When a robot's shoulder joint runs past its limits, a small block on the moving arm has to meet rubber pads in a fixed track. Measured from the joint's axis and the arm's flat face, that face is cast aluminium 13 mm thick from radius 45 to 57 mm, with a bearing's outer ring flush inside it; the track opposite runs from radius 39 to 55.5 mm, its floor is 15.5 mm above the face, and its pads present radial faces 226° apart at a mean radius of 47 mm, between which the arm must turn 192°. A stalled drive pushes with 157 N·m, a full-speed crash may destroy the block, which must then be easy to change, and 400 are needed a year.

The angle is plain subtraction: 226 − 192 leaves a block 34° wide, with ends cut on radii so that they lie flat on the pads. It is 15 mm high, 0.5 mm short of the track's floor, and stays inside the track's walls.

At 47 mm, 157 N·m is 3.3 kN. I do not want that on screws in clearance holes. A 6 mm peg, 7 mm long and milled in one with the block, enters a reamed hole in the arm and takes it in shear: 3,300 / 28 = about 118 MPa. 6061-T6 would yield at about 160, so I take 7075-T6 for more margin. In the softer casting the peg presses with 3,300 / (6 × 7), about 80 MPa.

Two M4 screws, one to each side of the peg, hold the block down, with their heads sunk below its top. Peg and screws sit at 51 and 50 mm radius, outside the bearing. After a crash the block unscrews. It is milled from bar.

The part in CadQuery (millimetres):

```python
"""J2 dog."""

import math
import cadquery as cq

PLAY = 0.04
CLEAR = {3: 3.4, 4: 4.5, 5: 5.5, 6: 6.6}
HEAD = {3: (5.5, 2.5), 4: (7, 3), 5: (8.5, 4), 6: (10, 5)}  # ISO 4762: head, key
M = 4
INNER, OUTER, DEEP, BOLTS, PEG = 39, 55.5, 14.5, 50, 6
PEG_LONG = 7
DOG_HALF = 17
PAD_R = 2.7  # the corners of pads and tracks


def tangents(circles):
    """For each circle of a chain: centre, radius, and the bearings at which the outline meets and leaves it."""
    leave = []
    for (x0, y0, r0), (x1, y1, r1) in zip(circles, (*circles[1:], circles[0])):
        leave.append(math.atan2(y1 - y0, x1 - x0) - math.acos((r0 - r1) / math.hypot(x1 - x0, y1 - y0)))
    return [(x, y, r, start, start + (end - start) % math.tau)
            for (x, y, r), start, end in zip(circles, (leave[-1], *leave), leave)]


def outline(shape):
    """The closed wire of an outline."""
    arcs = [[(x + r * math.cos(a), y + r * math.sin(a)) for a in (a0, (a0 + a1) / 2, a1)]
            for x, y, r, a0, a1 in tangents(shape)]
    wire = cq.Workplane("XY").moveTo(*arcs[0][0]).threePointArc(*arcs[0][1:])
    for start, middle, end in arcs[1:]:
        wire = wire.lineTo(*start).threePointArc(middle, end)
    return wire.close()


def dog_outline():
    """Its ends lie on radii, and its back goes round the two screws."""
    c, s = math.cos(math.radians(DOG_HALF)), math.sin(math.radians(DOG_HALF))
    inner, outer = ((r * c + PAD_R * s, r * s - PAD_R * c)
                    for r in (INNER + 1.5 + PAD_R, OUTER - 0.6 - PAD_R))
    screws = [(x, y, OUTER - 0.5 - BOLTS) for x, y in dog_bolts]
    return ((inner[0], -inner[1], PAD_R), (outer[0], -outer[1], PAD_R), *screws,
            (outer[0], outer[1], PAD_R), (inner[0], inner[1], PAD_R))


dog_bolts = [(BOLTS * math.cos(math.radians(angle)), BOLTS * math.sin(math.radians(angle)))
             for angle in (-9, 9)]
dog_high = DEEP + 0.5
peg_size = PEG - PLAY / 2

peg = cq.Workplane("XY").center(BOLTS + 1, 0).circle(peg_size / 2).extrude(-PEG_LONG)

result = (
    outline(dog_outline())
    .extrude(dog_high)
    .faces(">Z")
    .workplane(origin=(0, 0, 0))
    .pushPoints(dog_bolts)
    .cboreHole(CLEAR[M], HEAD[M][0] + 0.5, M + 0.5)
    .union(peg)
)
```
